- Outer ring of a small motor's rotor. It closes the magnetic circuit behind twelve magnets and holds them against spinning off.
- Magnets: 24 degree arcs, 6 mm long, 0.18 g each, 1.08 mm thick, remanence 1.43 T, glued inside on a radius of 9.3 mm. The air gap to the stator is 0.2 mm, at 8.1 mm radius.
- Heights from the motor's foot: magnets from 4.1 to 10.1 mm. An aluminium bell enters the ring from above with an 18.56 mm spigot and stops on its upper edge at 11.9 mm.
- Below, the fixed foot ends at 2.5 mm; keep clear of it.
- Rotor diameter: at most 22 mm.
- Top speed without propeller: 65,500 rpm on a full battery.
- Outdoor use; 8,000 a year.

The ring must carry flux, so it is steel. A free-cutting grade suits turning from tube in one chucking, and paint outside keeps off rust.

The bore is 18.6 mm and the wall 1 mm, which makes the ring 20.6 mm outside. The gap field is about 1.43 × 1.08 / 1.28 = 1.2 T. Half a pole is 1.7 mm wide, so the wall carries 2.0 T if only the magnets' length counts, and about 1.5 T if the flux spreads over the whole ring. That is close to saturation. I accept it, because a thicker wall adds mass at the largest radius.

Spinning is no problem. At 65,500 rpm the ring's own mass gives 36 MPa, and the magnets add about 24 MPa.

The length is 8.4 mm, from 3.5 to 11.9 mm. It overlaps the spigot for the bond, covers the magnets and stays 1 mm above the foot. The lower outer edge has a 0.2 mm chamfer.

CAD program (CadQuery, mm):

```python
"""Flux ring."""

import cadquery as cq

RING_D, RING_Z, RING_TOP = 20.6, 3.5, 11.9
RING_BORE = 18.6
profile = [(RING_BORE, RING_Z), (RING_D - 0.4, RING_Z), (RING_D, RING_Z + 0.2), (RING_D, RING_TOP), (RING_BORE, RING_TOP)]

result = (
    cq.Workplane("XZ")
    .polyline([(d / 2, z) for d, z in profile])
    .close()
    .revolve(360, (0, 0, 0), (0, 1, 0))
)
```
